- Joins the wheel of a small classroom robot to its servo and forms the visible wheel centre.
- Datum: outer face of the servo's round horn, outward positive, mm.
- Horn: 21 across, 2.5 thick, holes on a 15 circle for 2.2 × 9.5 tapping screws from behind.
- Servo shaft: M3 thread starting 3 behind the datum and 6.5 deep; an M3 × 16 cap screw, head 5.5, goes in from outside.
- Rim: 33.4 bore from 2 to 8, with a seat 52.6 across from 0 to 2. Three pegs, 5.8 across, on a 43 circle, fill 0.2 to 2.
- Sensor ring: lies flat on the datum plane behind, screwed through to the rim.
- Loads: 0.5 N·m at stall, 22 N radial when a child leans on the robot.
- Dry indoor use; 200 pieces a year.

If the hub runs out, the wheel wobbles and its sensor ring with it. I turn it from acetal bar, with the cone, rim seat and bore cut in one chucking. The screw and peg holes follow in a drilling jig.

A flange 52 mm wide and 2 mm thick sits in the rim's seat, and a 33 mm body centres the rim with 0.2 mm of room all round. Stall torque passes through three 6.2 mm peg holes: 0.5 / (3 × 0.0215) = 8 N on each peg.

The cap screw seats 8.5 mm out. Its tip then reaches 4.5 mm into the shaft's thread and stays 2 mm off the bottom. The head sinks into a 6.5 mm bore, 5 mm deep.

Two blind 1.8 mm holes, 8.4 mm deep, take the horn's screws, which bite 7 mm. The front slopes from 33 to 11 mm, so there is no broad edge for a sleeve to catch.

The model, in CadQuery:

```python
"""Hub."""

import cadquery as cq

HORN_PCD = 15
RIM_FACE = 8
HUB_D, HUB_TIP_D, HUB_TIP, HUB_CONE = 33, 11, 13.5, 12.5
HUB_BORE = 3.4
HUB_HEAD_BORE = 6.5
HORN_PILOT = (1.8, 8.4)
HUB_FLANGE_D = 52
HUB_FLANGE_T = 2
HUB_SEAT = 8.5
WHEEL_PCD = 43
PEG_HOLE = 6.2

hub = (
    cq.Workplane("XZ")
    .polyline([(0, 0), (HUB_FLANGE_D / 2, 0), (HUB_FLANGE_D / 2, HUB_FLANGE_T), (HUB_D / 2, HUB_FLANGE_T), (HUB_D / 2, RIM_FACE),
               (HUB_TIP_D / 2, HUB_CONE), (HUB_TIP_D / 2, HUB_TIP), (0, HUB_TIP)])
    .close()
    .revolve(360, (0, 0, 0), (0, 1, 0))
    .faces(">Z").workplane()
    .cboreHole(HUB_BORE, HUB_HEAD_BORE, HUB_TIP - HUB_SEAT)
)

# Pilot holes for a round servo horn, and holes for the rim's pegs
pilots = cq.Workplane("XY").polarArray(HORN_PCD / 2, 0, 360, 2).circle(HORN_PILOT[0] / 2).extrude(HORN_PILOT[1])
hub = (
    hub.cut(pilots)
    .faces(">Z").workplane(origin=(0, 0, 0))
    .polarArray(WHEEL_PCD / 2, 90, 360, 3)
    .hole(PEG_HOLE)
)

result = hub
```
